Under a jet pod's belly a thin aluminium drain pipe runs outward to the flank, and it needs one support to hold its fall. Measured as radius from the pod's upright axis and height above the floor, the belly pan's underside is flat at 351.4 out to radius 314, and the pipe, 7.9 mm in diameter with a 0.9 mm wall, leaves its bend by radius 235 and falls from height 320 at radius 205 to 302 at radius 760. The support carries only the pipe's own few tens of grams, in hot, shaking air between the jets, and one goes on each of twelve pods a year.

Almost no load, but the pipe must keep its slope. A flat plate on edge, in the pipe's own plane, is stiff in just that direction and needs no fold.

It spans radius 270 to 310. That keeps it on the straight part of the pipe and 4 mm inside the end of the pan's flat. The top edge is level against the pan; the bottom edge follows the pipe's fall, so the height grows from 29.5 to 30.8 mm and both edges close without a gap for welding.

The sheet is 5052-H32 aluminium, 0.91 mm thick. It matches the pipe's wall, so neither side of that weld burns through first. Laser cutting makes it in one step, and it is painted together with pan and pipe.

The part in FreeCAD (millimetres):

```python
"""Pipe stay."""

import math

import FreeCAD as App
import Part
from FreeCAD import Vector

THIN = 0.61
SKIN = 0.91
BELLY_FLAT_Z = 352
DRAIN_PIPE = (7.94, 0.9)
DRAIN_R = (205, 760)
DRAIN_Z = (320, 302)
DRAIN_STAY = (270, 310)


def make_pipe_stay():
    """Between the belly pan and the drain pipe; drawn in (radius, height)."""
    fall, top = (DRAIN_Z[0] - DRAIN_Z[1]) / (DRAIN_R[1] - DRAIN_R[0]), BELLY_FLAT_Z - THIN

    def on_pipe(r):
        return Vector(r, DRAIN_Z[0] - fall * (r - DRAIN_R[0]) + DRAIN_PIPE[0] / 2 * math.hypot(1, fall), 0)

    start, end = DRAIN_STAY
    corners = [Vector(start, top, 0), on_pipe(start), on_pipe(end), Vector(end, top, 0)]
    outline = Part.makePolygon(corners + corners[:1])
    return Part.Face(outline).extrude(Vector(0, 0, SKIN))


result = make_pipe_stay()
Part.show(result)
```
